Please close the gearbox of a robot vacuum's left side brush. Origin: output axis at the motor's mounting face; x outward, y forward, depth downward.

The case's outline is the tight line round circles at (0, 0) r 15.4, (−13.5, 10) r 17.2, (−16.5, −7.8) r 14.8 and (−2.5, −13.1) r 12.8. It ends at depth 14.9; the last 1.2 mm is set in by 1 mm. Two 2 mm gear pins, at the second and third centres, end at depth 16.05 and need support. The gear on the third ends at 9.3 and needs a thrust face. The acetal output shaft is 7.4 mm at depth 14.8, tapering by 0.5° a side, and needs a bearing for 12 N. It leaves through an 11 mm chassis hole to a felt washer at 30.7. Chassis bosses at depth 16.7, for 2.9 mm screws that also hold the case by its three ears, which end at depth 13.7: (20.5, −21), (−23, 29), (−25.5, −26.5). 30,000 a year.

The cover is also the output's bearing. The shaft is acetal, so I mould the cover in PA6, which runs well against it, and no separate bush is needed.

The bearing is a tube that reaches from the 1.8 mm plate down to depth 30.7, 10.9 mm across at its root, so it just fits the chassis hole. Its bore starts at 7.6 mm and tapers with the shaft, so the play is 0.2 mm over the whole length, and both parts still leave their moulds.

A 0.9 mm lip laps over the case's set-in rim and keeps dust out. The pin at the third centre stands in a boss that reaches in to depth 9.5 and gives its gear a thrust face with 0.2 mm of play. That seat is round; the other pin's is a slot 0.3 mm longer, pointing at the first, since case and cover shrink differently. Three ears lie on the chassis bosses, with 3.2 mm holes.

The model, in FreeCAD:

```python
"""Left brush cover: x outward, y forward, z the depth. The output axis stands at (104.5, 94)."""

import math
import FreeCAD as App
import Part
from FreeCAD import Vector

THIN = 1.8
DRAFT = 0.5
ROUND_DRAFT = 1
CLEAR = 3.2
LAYER_2 = (5.5, 9.1)
CASE_DEPTH = 14.9
LAP = 1.2
CASE_END = CASE_DEPTH + THIN
PINION_TEETH = 12
PIN_D = 2
PIN_PLAY = 0.3
MODULES = (0.5, 0.6, 0.7)
STEP_TEETH = 48
BRUSH_TEETH = 36
BRUSH_MESHES = [(PINION_TEETH, STEP_TEETH), (PINION_TEETH, STEP_TEETH), (PINION_TEETH, BRUSH_TEETH)]  # 48:1


def toward(point, distance, angle):
    return point[0] + distance * math.cos(math.radians(angle)), point[1] + distance * math.sin(math.radians(angle))


def bearing(a, b):
    return math.degrees(math.atan2(b[1] - a[1], b[0] - a[0]))


def train(output, meshes, modules, headings):
    """The axes of a gear train, motor first, worked back from its output."""
    axes = [output]
    for teeth, module, heading in zip(meshes[::-1], modules[::-1], headings):
        axes = [toward(axes[0], module * sum(teeth) / 2, heading), *axes]
    return axes


BRUSH_AT = (104.5, -94)
BRUSH_AXES = train(BRUSH_AT, BRUSH_MESHES, MODULES, [216.5, 99.5, 21])
BRUSH_SEAT, BRUSH_SCREWS = 25, [(125, -73), (81.5, -123), (79, -67.5)]
BRUSH_FACE = BRUSH_SEAT + CASE_END


def disc(d, at, z0, z1, draft=0):
    """A disc, true to size at z0, extruded to z1; its wall leans in by the draft, or out if it is negative."""
    height = abs(z1 - z0)
    base, way = Vector(at[0], at[1], z0), Vector(0, 0, math.copysign(1, z1 - z0))
    if draft:
        return Part.makeCone(d / 2, d / 2 - height * math.tan(math.radians(draft)), height, base, way)
    return Part.makeCylinder(d / 2, height, base, way)


def hull(*circles):
    """The tight line round circles (x, y, r)."""
    def tangent(a, b):
        return bearing(a, b) - math.degrees(math.acos((a[2] - b[2]) / math.dist(a[:2], b[:2])))

    here, angle, runs = max(circles, key=lambda c: toward((0, 0), c[0], 1)[0] + toward((0, 0), c[1], 1)[1] + c[2]), 1, []
    while True:
        turn, there = min(((tangent(here, c) - angle) % 360, c) for c in circles if math.dist(here[:2], c[:2]) > abs(here[2] - c[2]))
        angle += turn
        if angle >= 361:
            break
        runs.append((here, there, angle))
        here = there
    edges = []
    for (a, b, angle), (*_, after) in zip(runs, [*runs[1:], (runs[0][2] + 360,)]):
        edges.append(Part.LineSegment(Vector(*toward(a, a[2], angle), 0), Vector(*toward(b, b[2], angle), 0)).toShape())
        edges.append(Part.Arc(*(Vector(*toward(b, b[2], t), 0) for t in (angle, (angle + after) / 2, after))).toShape())
    return Part.Face(Part.Wire(edges))


def long_hole(d, play, at, origin):
    """A hole that is longer by the play along the line from origin, the way in which two mouldings shrink apart."""
    return hull(*((*toward(at, s * play / 2, bearing(origin, at)), d / 2) for s in (-1, 1)))


def prism(face, z0, z1):
    return face.translated(Vector(0, 0, z0)).extrude(Vector(0, 0, z1 - z0))


def brush_plan(by):
    return hull(*((*at, r + by) for at, r in zip(BRUSH_AXES, (12.8, 14.8, 17.2, 15.4))))


def brush_ears():
    """The three feet of a side brush drive."""
    return [hull((*at, 3.8), (*min(BRUSH_AXES, key=lambda a: math.dist(a, at)), 5)) for at in BRUSH_SCREWS]


# Plate and lip
plate = prism(brush_plan(0), CASE_DEPTH - LAP + 0.1, CASE_END)
plate = plate.cut(prism(brush_plan(-0.9), CASE_DEPTH - LAP, CASE_DEPTH))

# Pin seats: the first is round, the second is a slot that points at the first
first, second = BRUSH_AXES[1], BRUSH_AXES[2]
depth = LAYER_2[1] + 0.4
pads = [
    disc(5, first, CASE_DEPTH, depth, DRAFT),
    disc(5, first, CASE_END, CASE_END + 0.4),
    disc(5, second, CASE_END, CASE_END + 0.4),
]
pockets = [
    disc(PIN_D + 0.02, first, CASE_DEPTH - 1, depth, -ROUND_DRAFT),
    disc(PIN_D + 0.02, first, CASE_DEPTH - 1, CASE_END - 0.6),
    prism(long_hole(PIN_D + 0.02, PIN_PLAY, second, first), CASE_DEPTH - 1, CASE_END - 0.6),
]

# Ears
inside = prism(brush_plan(-0.5), CASE_DEPTH - LAP, CASE_END)
pads += [prism(ear, CASE_DEPTH - LAP, CASE_END).cut(inside) for ear in brush_ears()]

pads.append(disc(10.9, BRUSH_AT, CASE_END, BRUSH_FACE - 11, DRAFT))  # the output's bearing
pockets.append(disc(7.6, BRUSH_AT, CASE_DEPTH, BRUSH_FACE, DRAFT))
pockets += [disc(CLEAR, at, 0, CASE_END) for at in BRUSH_SCREWS]

cover = plate
for feature in pads:
    cover = cover.fuse(feature)
cover = cover.removeSplitter()
for feature in pockets:
    cover = cover.cut(feature)
cover = cover.removeSplitter()

result = cover.mirror(Vector(0, 0, 0), Vector(0, 1, 0))
Part.show(result)
```
